- The stationary half of a toy bench vise, and the nut for its spindle. 20,000 a year.
- Datum: the spindle's axis and the front face of the board behind, to which the jaw is joined for good.
- Spindle: wooden thread 12 x 2.5 mm, right-handed, passing right through.
- Two 8 mm guide rods slide through, 29 mm left and right of the axis.
- Two 6 mm dowels stand 11 mm out of the board, at (-16, -11) and (16, 11) mm; x to the right, y up.
- The board reaches 25.5 mm below the axis and the worktop's underside is 30.5 mm above it. A bolt head begins 60 mm to the right, a gear 77 mm to the left.
- Grip up to about 90 N; at least three turns of thread must hold at all times.
- Rooms vary between dry and damp.

This block has to hold a thread, so it is beech, with the grain along its length. At 16 mm thick it gives 16 / 2.5 = 6.4 turns, twice the three asked for. The reserve matters because a thread cut in wood loses crests with use. The spindle passes right through, so all the turns stay engaged at any opening.

The face is 84 x 43 mm, inside the board's edge and clear of the bolt and gear. That leaves about 9 mm of wood outside each guide hole.

Guide holes are 8.5 mm for 8 mm rods, so the rods still slide when the wood swells. The dowel sockets are 6 mm and 11 mm deep, leaving 5 mm of unbroken face. Being set diagonally, the dowels place the jaw and stop it from twisting while the glue dries.

The outline and plain holes are routed from planed beech, and the thread is tapped in a jig. Rims have a 1 mm radius, under varnish.

The part in CadQuery (millimetres):

```python
"""Fixed jaw."""

import cadquery as cq

EASE = 1
PLAY = 0.5  # running fits in wood
THREAD = 12
JAW_L, JAW_H, JAW_T, JAW_R = 84, 43, 16, 3
GUIDE_D = 8
GUIDE_X = 29
GUIDES = [(-GUIDE_X, 0), (GUIDE_X, 0)]
DOWEL_D, DOWEL_IN, DOWELS = 6, 11, [(-16, -11), (16, 11)]


def rims(part):
    """The outer edges of a board's two faces."""
    return part.faces("<Z or >Z").edges()


def board(length, width, thickness, corner):
    blank = (
        cq.Workplane("XY")
        .rect(length, width)
        .extrude(thickness)
        .edges("|Z")
        .fillet(corner)
    )
    return rims(blank).fillet(EASE)


dowel_holes = (
    cq.Workplane("XY").pushPoints(DOWELS).circle(DOWEL_D / 2).extrude(DOWEL_IN)
)

result = (
    board(JAW_L, JAW_H, JAW_T, JAW_R)
    .faces(">Z")
    .workplane(origin=(0, 0, 0))
    .hole(THREAD)  # the spindle's nut
    .faces(">Z")
    .workplane(origin=(0, 0, 0))
    .pushPoints(GUIDES)
    .hole(GUIDE_D + PLAY)
    .cut(dowel_holes)
)
```
